The upper body of a freezer-charged cold station: it holds laboratory ware and encloses 560 ml of water gel. Datum: middle of the outline, at bench level.

- Base plate: outline 210 × 170, corners R9, front lip 150 × 2. It joins at z 5.6, leak-tight, and needs holding every 45 mm against 0.4 bar.
- Foam on the base reaches z 10.5, from x −101 to 84.5; hold it down at z 10.
- Gel enters at (91, 8.25).
- 96-well plate: 127.76 × 85.48, pitch 9, wells 6.0 across, 17° cones 11 long.
- At least eight 10.8 × 39 tubes, some round-ended; six 12.4 × 48 vials; four 7.9 × 30 tubes, last 13 tapering to 3.
- Reservoir: flange 146 × 78, hollow below (123 × 62). Trough underside, outward and up from the flange: (7, 2.9), (12.4, 6.6), (12.6, 8.1), (21.4, 14.1).
- 70 N on any tube; 100 N on plate or reservoir.
- −25 °C, ethanol, bleach.
- Top below z 50; 5,000 a year.

Deep thin wells and a hollow underside call for injection moulding, with every wall drafted for a straight pull. Cold-impact polypropylene stands the freezer, alcohol and bleach, and it welds.

Outer walls are 2 mm. Well walls are about 1 mm, so that heat reaches the gel quickly. Two side rails rise to z 45. The nine large wells reach down to z 9.5, so they stand in the right rail, beyond the foam's end; the vial and small wells end above the foam.

Between the rails, 96 sleeves with 17° cones carry the plate by its wells, 5.3 mm clear of the deck. In front, two hollow wedges follow the trough's stepped underside, so gel lies close beneath the reagent.

Twenty crossed ties, with blades 8 × 1.2 mm at the foot, hang to the rim plane, where one hot-plate weld joins them and the rim to the base. They hold the base against the ice and make shell and base bend as one under a hand. Shoulders 15 mm wide at z 10 keep the foam down.

CAD program (build123d, mm):

```python
"""Shell."""

from math import radians, tan
from build123d import *

LENGTH, WIDTH, HEIGHT = 210, 170, 45
RIM_Z = 5.6  # the plane in which the base is welded on
CORNER_R, EDGE_R, DRAFT = 9, 1.2, 1
WALL, WELL_WALL, WELL_BOTTOM, ROOT_R = 2, 1, 1.5, 0.5
FLOOR_Z, DECK_Z, DECK_Y = 17, 27, 2
RAIL_W, VIAL_RAIL_W, VIAL_RAIL_Y = 27.5, 46, -1.5
LEDGE_L, LEDGE_OUT, LEDGE_Z = 150, 2, 15.5
WELL_X, WELL_DRAFT, LEAD_IN = 91, 0.5, 0.5
LARGE_BORE, LARGE_PITCH = 11.6, 16.5  # standard hole for 1.5 and 2 ml microtubes
SMALL_BORE, SMALL_PITCH, SMALL_Y = 8.4, 14.5, -9.5  # standard 8.1 hole for 0.5 ml microtubes, plus its draft
VIAL_BORE, VIAL_PITCH, VIAL_Y, VIAL_COLUMNS = 13.3, 17.5, 13, 20  # standard hole for 2 ml cryovials
LARGE_FLOOR, SMALL_FLOOR, VIAL_FLOOR = 9.5, 18, 13  # height of the well floors
LARGE_ROUND, SMALL_ROUND, VIAL_ROUND = 3, 0.2, 0.6  # their corner radii
SMALL_CONE, SMALL_CONE_ANGLE = 13, 10.5  # follows the 0.5 ml tube; the large wells are straight, for round-ended 2 ml tubes too
LARGE_WELLS = [(WELL_X, (4 - i) * LARGE_PITCH) for i in range(9)]
SMALL_WELLS = [(-WELL_X, SMALL_Y - i * SMALL_PITCH) for i in range(5)]
VIAL_WELLS = [(-WELL_X + c * VIAL_COLUMNS, VIAL_Y + i * VIAL_PITCH) for c in range(2) for i in range(4)]
WELLS = [(LARGE_BORE, LARGE_FLOOR, LARGE_ROUND, 0, LARGE_WELLS), (SMALL_BORE, SMALL_FLOOR, SMALL_ROUND, SMALL_CONE, SMALL_WELLS),
         (VIAL_BORE, VIAL_FLOOR, VIAL_ROUND, 0, VIAL_WELLS)]
BLOCK_AT, PITCH, COLUMNS, ROWS = (9.5, 43), 9, 12, 8
SLEEVE_D, SLEEVE_PROUD, BLOCK_MARGIN = 8.6, 0.5, 3
CONE_MOUTH, CONE_DEPTH, CONE_ANGLE = 6.2, 12.5, 8.5
GRID_L, GRID_W = (COLUMNS - 1) * PITCH, (ROWS - 1) * PITCH
CRADLE_AT, CRADLE_L, CRADLE_W, CRADLE_DRAFT = (1, -42.5), 94, 58, 5
SLOPE = [(2, 0), (13, 7.5), (13.2, 9), (22, 15), (22.3, 17.5), (25, 20.5), (25.2, 22)]
BASE_Z = 2
BASE_T = 2.5
BASE_TOP = BASE_Z + BASE_T
MELT, BEAD_H = 0.8, RIM_Z - BASE_TOP  # stock on each weld face of shell and base, and the bead that the weld makes of it
BEAD_W = WALL * MELT / BEAD_H
TIE_W, TIE_T, TIE_SHOULDER, TIE_TURN = 8, 1.2, 15, 45
FLOOR_TIE_PITCH, FLOOR_TIE_Y, DECK_TIE_X = 34, -8, 70
BLOCK_TIE_X = [BLOCK_AT[0] + n * PITCH for n in (-4, 0, 4)]
TIES = [*[(n * FLOOR_TIE_PITCH, y) for n in range(-2, 3) for y in (CRADLE_AT[1], FLOOR_TIE_Y)],
        *[(x, BLOCK_AT[1] + n * PITCH) for x in (*BLOCK_TIE_X, DECK_TIE_X) for n in (-2, 2)], *VIAL_WELLS[5::2]]
LINER_T = 6
LINER_NIP = 0.5
DOWN = (Align.CENTER, Align.CENTER, Align.MAX)


def footprint(inset):
    """The outline of the shell at its rim, with the front ledge."""
    with BuildSketch() as plan:
        RectangleRounded(LENGTH - 2 * inset, WIDTH - 2 * inset, CORNER_R - inset)
        with Locations((0, -WIDTH / 2 - LEDGE_OUT + inset)):
            Rectangle(LEDGE_L - 2 * inset, CORNER_R, align=(Align.CENTER, Align.MIN))
    return plan.sketch


def terrace(corners, top, inset, radius=0):
    """A drafted block that rises from the rim, with a rounded top edge."""
    with BuildPart() as block:
        with BuildSketch(Plane.XY.offset(RIM_Z)) as plan:
            Polygon(*corners, align=None)
            if inset:
                offset(amount=-inset, kind=Kind.INTERSECTION)
            if radius:
                fillet(plan.vertices(), radius - inset)
        extrude(amount=top - inset - RIM_Z, taper=DRAFT)
        fillet(block.edges().group_by(Axis.Z)[-1], EDGE_R)
    return block.part


def wedge(inset):
    """One side of the V cradle; with an inset, the gel pocket under it."""
    toe, crest, back = SLOPE[0][0], SLOPE[-1][1], CRADLE_W / 2
    with BuildPart() as block:
        with BuildSketch(Plane.YZ):
            Polygon((toe, -3 * WALL), (back + WALL, -3 * WALL), (back + WALL, crest), *SLOPE[::-1], align=None)
            if inset:
                offset(amount=-inset, kind=Kind.INTERSECTION)
        extrude(amount=CRADLE_L / 2, both=True)
        with BuildSketch(Plane.XY.offset(-WALL)):
            Rectangle(CRADLE_L - 2 * inset, CRADLE_W - 2 * inset)
        extrude(amount=crest + WALL, taper=CRADLE_DRAFT, mode=Mode.INTERSECT)
    return block.part


def station_form(inset):
    """Rails, floor, deck, ledge and wedges as one solid; with an inset of one wall, the room for the gel."""
    x, y = LENGTH / 2, WIDTH / 2
    left = [(-x, -y), (RAIL_W - x, -y), (RAIL_W - x, VIAL_RAIL_Y), (VIAL_RAIL_W - x, VIAL_RAIL_Y), (VIAL_RAIL_W - x, y), (-x, y)]
    box = lambda half, front, back: [(-half, front), (half, front), (half, back), (-half, back)]
    with BuildPart() as form:
        add(terrace(left, HEIGHT, inset, CORNER_R))
        add(terrace([(x - RAIL_W, -y), (x, -y), (x, y), (x - RAIL_W, y)], HEIGHT, inset, CORNER_R))
        add(terrace(box(WELL_X, -y, y), FLOOR_Z, inset))
        add(terrace(box(WELL_X, DECK_Y, y), DECK_Z, inset))
        fillet([edge for edge in form.edges() if edge.is_interior], EDGE_R + inset)
        add(terrace(box(LEDGE_L / 2, -y - LEDGE_OUT, 0), LEDGE_Z, inset))
        with Locations((*CRADLE_AT, FLOOR_Z)):
            with PolarLocations(0, 2):
                add(wedge(inset))
        if not inset:
            fillet([edge for edge in form.edges(Select.NEW) if edge.bounding_box().max.Z < FLOOR_Z + ROOT_R], EDGE_R)
    return form.part


def frustum(diameter, length, angle, tip_radius=0):
    """A cone that narrows downward from its mouth at the origin."""
    with BuildPart() as cone:
        Cone(diameter / 2 - length * tan(radians(angle)), diameter / 2, length, align=DOWN)
        if tip_radius:
            fillet(cone.edges().group_by(Axis.Z)[0], tip_radius)
    return cone.part


def well(bore, depth, radius, cone):
    """A drafted well that hangs from its mouth at the origin, with a rounded floor or a conical end."""
    if not cone:
        return frustum(bore, depth, WELL_DRAFT, radius)
    with BuildPart() as hole:
        add(frustum(bore, depth - cone, WELL_DRAFT))
        with Locations((0, 0, cone - depth)):
            add(frustum(bore - 2 * (depth - cone) * tan(radians(WELL_DRAFT)), cone, SMALL_CONE_ANGLE, radius))
    return hole.part


def tie():
    """Two crossed blades that rise from the weld plane; their shoulders hold the liner down."""
    growth = lambda z: 2 * (HEIGHT - z) * tan(radians(WELL_DRAFT))
    with BuildPart() as post:
        for width, foot in (TIE_W, RIM_Z), (TIE_SHOULDER, BASE_TOP + LINER_T - LINER_NIP):
            for turn in TIE_TURN, -TIE_TURN:
                with BuildSketch(Plane.XY.offset(HEIGHT).reverse()):
                    Rectangle(width + growth(foot), TIE_T + growth(RIM_Z), rotation=turn)
                extrude(amount=HEIGHT - foot, taper=WELL_DRAFT)
    return post.part


def gel_room():
    """The hollow of the shell; the closed wells and the ties hang into it"""
    with BuildPart() as room:
        add(station_form(WALL))
        with BuildSketch(Plane.XY.offset(DECK_Z - WALL)):
            with Locations(BLOCK_AT):
                Rectangle(GRID_L + BLOCK_MARGIN, GRID_W + BLOCK_MARGIN)
        extrude(amount=HEIGHT - DECK_Z, taper=DRAFT)
        for bore, floor, radius, cone, centres in WELLS:
            with Locations([(x, y, HEIGHT) for x, y in centres]):
                add(well(bore + 2 * WELL_WALL, HEIGHT - floor + WELL_BOTTOM, radius + WELL_WALL, cone), mode=Mode.SUBTRACT)
        fillet([edge for edge in room.edges().group_by(Axis.Z)[-1] if edge.is_closed], ROOT_R)
        with Locations((*BLOCK_AT, HEIGHT)):
            with GridLocations(PITCH, PITCH, COLUMNS, ROWS):
                add(frustum(CONE_MOUTH + 2 * WELL_WALL, CONE_DEPTH + WELL_WALL, CONE_ANGLE), mode=Mode.SUBTRACT)
        with Locations(TIES):
            add(tie(), mode=Mode.SUBTRACT)
    return room.part


def weld_plan(bead=0):
    """The rim and the ends of the ties, where shell and base are welded; with a bead, as wide as the melt spreads."""
    with BuildSketch() as plan:
        add(footprint(0))
        add(footprint(WALL + bead), mode=Mode.SUBTRACT)
        with Locations(TIES):
            for turn in TIE_TURN, -TIE_TURN:
                Rectangle(TIE_W + bead / 2, TIE_T + bead / 2, rotation=turn)
    return plan.sketch


welded = True

with BuildPart() as shell:
    add(station_form(0))
    # plate block: 96 sleeves, webbed together
    with BuildSketch(Plane.XY.offset(DECK_Z)):
        with Locations(BLOCK_AT):
            Rectangle(GRID_L + 2 * BLOCK_MARGIN, GRID_W + 2 * BLOCK_MARGIN)
    extrude(amount=HEIGHT - SLEEVE_PROUD - DECK_Z, taper=DRAFT)
    with Locations((*BLOCK_AT, HEIGHT)):
        with GridLocations(PITCH, PITCH, COLUMNS, ROWS):
            add(frustum(SLEEVE_D, HEIGHT - DECK_Z, -WELL_DRAFT))
    deck = shell.faces().filter_by(Plane.XY).filter_by_position(Axis.Z, DECK_Z - ROOT_R, DECK_Z + ROOT_R)[0]
    fillet(deck.inner_wires()[0].edges(), ROOT_R)
    add(gel_room(), mode=Mode.SUBTRACT)
    # the seats of the plate and the tubes
    with Locations((*BLOCK_AT, HEIGHT)):
        with GridLocations(PITCH, PITCH, COLUMNS, ROWS):
            add(frustum(CONE_MOUTH, CONE_DEPTH, CONE_ANGLE), mode=Mode.SUBTRACT)
    for bore, floor, radius, cone, centres in WELLS:
        with Locations([(x, y, HEIGHT) for x, y in centres]):
            add(well(bore, HEIGHT - floor, radius, cone), mode=Mode.SUBTRACT)
            add(frustum(bore + 2 * LEAD_IN, 2 * LEAD_IN, 45), mode=Mode.SUBTRACT)
    # rim and ties end in their bead, or, as moulded, in their melt stock
    if welded:
        extrude(Pos(0, 0, RIM_Z) * weld_plan(BEAD_W), BEAD_H)
    else:
        extrude(Pos(0, 0, RIM_Z - MELT) * weld_plan(), MELT)

result = shell.part
```
